The cutting disc of a robotic mower hangs from its motor's shaft, and this part connects them. It runs at 2,800 rpm with 0.17 N m at peak. If a blade is lost, 15 N of imbalance turns with it, 10 mm below the disc's seat.

That seat, the disc's upper face, is zero; z is up.
- Shaft: 8 mm, coming from above and ending at −3. A flat, 3.5 mm from the axis, is centred at +9.5 and 6 mm long. The end is tapped M4, for a screw and a 12 mm washer.
- Disc: plastic, 3 mm thick, with a 12.2 mm centre hole and three 4.4 mm holes on a 13 mm radius.
- Above: the motor's housing begins at +15.
- Around: a guard with a 42 mm opening.

The disc must come off without disturbing this part. Wet grass; 20,000 a year.

True running matters most here, so bore, disc seat and pilot are turned in one chucking. Aluminium 6061-T6 cuts fast, resists wet grass and takes threads.

A 36 mm flange, 5 mm thick, gives the disc a broad seat and passes the guard's opening. Three M4 threads in it hold the disc from below, so the disc comes off alone. A 12 mm pilot centres it. The pilot is 3 mm long and ends level with the shaft, where the washer carries the hub.

Above the flange an 18 mm boss rises to +14, 1 mm short of the motor's housing. An M4 set screw through it meets the shaft's flat at +9.5. The drive asks only 0.17 / 0.00125 = 136 N at the edge of its 2.5 mm tip, and the boss gives the screw 5 mm of thread. Set screw and end screw each keep the hub on if the other loosens.

The part in FreeCAD (millimetres):

```python
"""Cutter hub."""

import math
import FreeCAD as App
import Part
from FreeCAD import Vector

SHAFT_D = 8
HUB_SCREW_R = 13
HUB_SCREWS = (60, 180, 300)
HUB_D, HUB_FLANGE, HUB_BOSS, HUB_HIGH, HUB_PILOT, SET_SCREW_Z = 36, 5, 18, 14, (12, 3), 9.5


def turned(*profile):
    """A profile (r, z) turned about an upright axis."""
    points = [Vector(r, 0, z) for r, z in profile]
    face = Part.Face(Part.makePolygon(points + points[:1]))
    return face.revolve(Vector(0, 0, 0), Vector(0, 0, 1), 360)


pilot, long = HUB_PILOT
part = turned((SHAFT_D / 2, -long), (pilot / 2 - 0.5, -long), (pilot / 2, 0.5 - long), (pilot / 2, 0), (HUB_D / 2, 0), (HUB_D / 2, HUB_FLANGE), (HUB_BOSS / 2, HUB_FLANGE), (HUB_BOSS / 2, HUB_HIGH - 0.5),
              (HUB_BOSS / 2 - 0.5, HUB_HIGH), (SHAFT_D / 2 + 0.4, HUB_HIGH), (SHAFT_D / 2, HUB_HIGH - 0.4))
for angle in HUB_SCREWS:
    a = math.radians(angle)
    spot = Vector(HUB_SCREW_R * math.cos(a), HUB_SCREW_R * math.sin(a), -1)
    part = part.cut(Part.makeCylinder(2, HUB_FLANGE + 2, spot))  # M4
part = part.cut(Part.makeCylinder(2, HUB_BOSS, Vector(0, 0, SET_SCREW_Z), Vector(1, 0, 0)))  # M4

result = part
Part.show(result)
```
